The fume duct of a laser cutter ends in a flat steel face near the floor. The customer's 200 mm flexible hose has to be pushed on there and clamped.

Requirements, from the centre of the outlet on the duct's face:
- The duct's wall is 6 mm steel and will be opened to suit the part. The face reaches 120 mm below the centre and 180 mm above it.
- The front cover stands 330 mm ahead. The hose leaves through an arch of 120 mm radius in it, on the same centre.
- A leg of the machine stands 135 mm to one side, so hose and clamp must fit between.
- Flow is 2500 m³/h of warm smoke with metal dust, under suction.
- The joint to the duct must be permanent and tight.
- 120 a year.

This is a plain length of steel tube, sawn square and welded to the duct's face. Nothing in the task calls for a bead or a flange.

The outside diameter is 200 mm, to suit the hose. A 3 mm wall is easy to weld to the 6 mm duct and leaves a bore of 194 mm. There 0.69 m³/s flows through 0.0296 m² at 23.5 m/s, fast enough to carry dust along.

At 220 mm long, the hose can slide on by its own diameter and still stay 20 mm off the weld. The end then lies 110 mm behind the front cover, and the hose bridges the rest through the arch. Beside the tube 35 mm remains to the leg, for the hose's wall and the clamp.

CAD program (build123d, mm):

```python
"""Exhaust spigot."""

from build123d import *

SPIGOT_D = 200
SPIGOT_WALL = 3
ADD, CUT = Mode.ADD, Mode.SUBTRACT


def within(outer, inner):
    return [a * b for a in outer for b in inner]


HERE = [Location()]


def rod(places, d, span, mode=ADD):
    with Locations(*within(places, [Pos(0, 0, sum(span) / 2)])):
        Cylinder(d / 2, abs(span[1] - span[0]), mode=mode)


outside = SPIGOT_D
bore = SPIGOT_D - 2 * SPIGOT_WALL
span = (0, 220)

with BuildPart() as piece:
    rod(HERE, outside, span)
    if bore:
        rod(HERE, bore, span, CUT)

result = piece.part
```
